Please design the thumb cap for a pipette's plunger. It closes the knob and keeps a colour ring on it. It turns with the knob, while the screw under it stands still on the volume shaft. That shaft is held only by a click stop of 19 N·mm, and the thumb may press with 40 N without turning it.

The colour ring's upper face is zero; the ring is 20.2 mm across there. The screw's head has a flat top 2.8 mm wide, 0.27 mm below zero, and widens to 4.2 mm. A toothed wheel of 5.1 mm radius lies under it, its top 2.1 mm below zero. The knob has a round cup, 15.2 mm in diameter, with two opposite windows 6.8 mm wide, from 1.65 to 3.2 mm below zero.

It is touched all day and wiped with 70% ethanol. We will fit 20,000 a year, without tools.

The difficulty is friction: a wide cap resting on the screw could drag the shaft round. So the thumb's force goes through a small central pivot, 2.6 mm across. With friction of 0.3 the drag at 40 N is 40 × 0.3 × 0.87 = 10 N·mm, well under the 19 N·mm that hold the setting. The pressure is 40 / 5.3 = 7.5 MPa, which polypropylene stands for a short press. PP also resists ethanol and bends enough to snap in.

Round the pivot the underside is hollow, clear of screw and wheel. A skirt 15.16 mm in diameter and 3 mm deep centres the cap in the cup. Two barbs, each over 40° of arc, reach 8 mm radius and catch in the windows with 0.15 mm of play. They have a lead-in below and a flat face above, so the cap pushes on by hand.

The rim, 20.2 mm across, covers the colour ring and traps it. The top is dished by 0.8 mm for the thumb.

The part in build123d (millimetres):

```python
"""Cap."""

from build123d import *

CAP_Z = 132.8
CLUTCH_Z = 128.3
CLUTCH_H = 2.4
SCREW_HEAD_H = 1.83
CUP_R = 7.6


def turned(*points, mode=Mode.ADD, arc=360, toward=None):
    """Revolves (radius, z) corners about Z: all round, or a sector centred on an angle."""
    with BuildSketch(Plane.XZ.rotated((0, 0, 0 if toward is None else toward - arc / 2))) as section:
        Polygon(*points, align=None)
    return revolve(section.sketch, Axis.Z, arc, mode=mode)


pivot, skirt = CLUTCH_Z + CLUTCH_H + SCREW_HEAD_H - CAP_Z, CUP_R - 0.02
with BuildPart() as cap:  # a small pivot takes the thumb's force to the screw's head, so that the turning knob does not drag the shaft round
    with BuildSketch(Plane.XZ):
        with BuildLine():
            Polyline((0, 1.9), (0, pivot), (1.3, pivot), (1.8, 0.7), (6.4, 1.2), (6.5, -3), (skirt, -3), (skirt, 0), (10.1, 0))
            Spline((10.1, 0), (8.4, 2), (6, 2.7), (3, 2.2), (0, 1.9), tangents=[(-0.4, 1), (-1, 0)])  # dished for the thumb
        make_face()
    revolve(axis=Axis.Z)
    for angle in (0, 180):  # barbs
        turned((7, -3), (skirt, -3), (8, -2.1), (8, -1.8), (7, -1.8), arc=40, toward=angle)

result = cap.part
```
